- Closes the cable hood at the back of an industrial arm's turning column, and carries the terminal box inside it.
- Datum: centre of the four lid screws, on the hood's flat rear face; u sideways, v up.
- Hood: M5 threads at u = ±95, v = ±30. The opening runs from u = −84 to 84 and v = −35.5 to 29.5. The face round it is about 220 × 100 mm. The hood is earthed, and its four lid screws carry serrated washers of 10 mm.
- Terminal box: 0.45 kg, sealed in itself, holds the motors' 400 V terminals; runs from u = −78 to 58 and v = −27 to 27, and reaches 57 mm inward; M5 threads at u = −45 and 15, v = 0.
- The column swings at up to 128°/s and stops hard.
- Workshop dust and splashes; opened for cable changes. Yearly need: 600.

A flat plate does this job, so it needs one laser cut and no bends. I use 3 mm mild steel, which holds the terminal box in the middle of a 168 mm wide opening without a frame behind it.

The plate is 216 × 92 mm with 5 mm corners. It stays inside the hood's face and overlaps the opening by at least 10 mm all round. Six 5.5 mm holes take M5 screws: four at the corners into the hood, two on the centre line into the box. Lid and box therefore come out together, and the fitter can unplug the leads in the open.

There is no gasket, since the box inside is sealed in itself. The plate is powder coated, except for a bare ring, 10 mm across, round each corner hole on the outside. The lid covers 400 V terminals, so it must be earthed: the serrated washers of the hood screws bear on these rings, and the hood's threads are kept free of paint.

The model, in CadQuery:

```python
"""Hood lid."""

import cadquery as cq

CLEAR = {4: 4.5, 5: 5.5, 6: 6.6, 8: 9, 10: 11, 12: 13.5, 16: 17.5}
HOOD_HALF = 110
HOOD_LID_T = 3

HOOD_SCREWS = [(y * (HOOD_HALF - 15), z * 30) for y in (-1, 1) for z in (-1, 1)]
SPLITTER_SCREWS = [(-45, 0), (15, 0)]
thickness = HOOD_LID_T
places = HOOD_SCREWS + SPLITTER_SCREWS
d = CLEAR[5]

result = (
    cq.Workplane("XY")
    .rect(2 * (HOOD_HALF - 2), 2 * 46)
    .extrude(thickness)
    .edges("|Z")
    .fillet(5)
    .faces(">Z")
    .workplane(origin=(0, 0, thickness))
    .pushPoints(places)
    .hole(d)
)
```
